The stator of a small servo motor is a stack 30 mm long, and this is its sheet. All sizes refer to the motor's axis.

Outside, a frame with a 52 mm bore is shrunk on and needs 0.08 mm of interference. Inside, an eight-pole magnet rotor of 27 mm diameter turns at up to 4,000 rpm with 0.5 mm of air all round.

There are twelve coils, each round its own tooth: 52 turns of 0.45 mm wire. A needle winds them in place and needs a free lane of 1.6 mm down the middle of each slot, in through the mouth. Paper 0.2 mm thick lines the slots and their mouths. The sheets are bonded to each other by varnish. Peak torque is 1.91 N m. At 3,000 motors a year, tell me the number of sheets too.

At 4,000 rpm eight poles cycle the iron's field at 267 Hz, which calls for thin insulated sheet. I take M400-50A, 0.5 mm thick: 60 sheets a motor and 180,000 a year. That number pays for a progressive die, which pierces slots and bore and then blanks the outside.

The outside is 52.08 mm for the shrink fit and the bore 28 mm for the air gap. The slot's mouth is 2.2 mm, which leaves 1.8 mm between its two linings for the 1.6 mm lane. The tooth tips widen at the bore to hold the linings and lead the field in.

The teeth are 3.8 mm wide with parallel sides, and the slot's floor lies at a radius of 23.7 mm. That leaves about 16 mm² for each side of a coil, where 52 wires, each about 0.5 mm thick over its enamel, in square packing need 52 × 0.5² = 13 mm². Behind the slots 2.34 mm of iron closes the magnetic path.

The part in build123d (millimetres):

```python
"""Lamination."""

import math
from build123d import *

STATOR_SEAT = 52
LAMINATION_T = 0.5
SLOTS = 12
STATOR_GRIP = 0.08
STATOR_D, STATOR_BORE, SLOT_FLOOR, TOOTH_W, TOOTH_TIP, SLOT_MOUTH = STATOR_SEAT + STATOR_GRIP, 28, 23.7, 3.8, 15.2, 2.2


def in_slot(along, across):
    """A point that is measured along and across a tooth, seen from the slot beside it, which lies about +x."""
    half = math.radians(180 / SLOTS)
    return along * math.cos(half) + across * math.sin(half), along * math.sin(half) - across * math.cos(half)


def off_lane(along, width):
    """How far across its tooth a point lies that borders a lane of this width down the middle of the slot."""
    half = math.radians(180 / SLOTS)
    return along * math.tan(half) - width / 2 / math.cos(half)


def slot_outline(inset=0.0):
    """A stator slot about +x, from its mouth round the teeth's tips to its floor."""
    mouth, tip, flank, floor = SLOT_MOUTH - 2 * inset, TOOTH_TIP + inset, TOOTH_W / 2 + inset, SLOT_FLOOR - inset
    side = [(STATOR_BORE / 2 - 1, mouth / 2), in_slot(tip, off_lane(tip, mouth)), in_slot(tip, flank), in_slot(math.sqrt(floor**2 - flank**2), flank)]
    other = [(x, -y) for x, y in side]
    with BuildSketch() as slot:
        with BuildLine():
            Polyline(*reversed(side), *other)
            ThreePointArc(other[-1], (floor, 0), side[-1])
        make_face()
    return slot.sketch


with BuildPart() as lamination:
    with BuildSketch():
        Circle(STATOR_D / 2)
        Circle(STATOR_BORE / 2, mode=Mode.SUBTRACT)
        with PolarLocations(0, SLOTS, 180 / SLOTS):
            add(slot_outline(), mode=Mode.SUBTRACT)
    extrude(amount=LAMINATION_T)

result = lamination.part
```
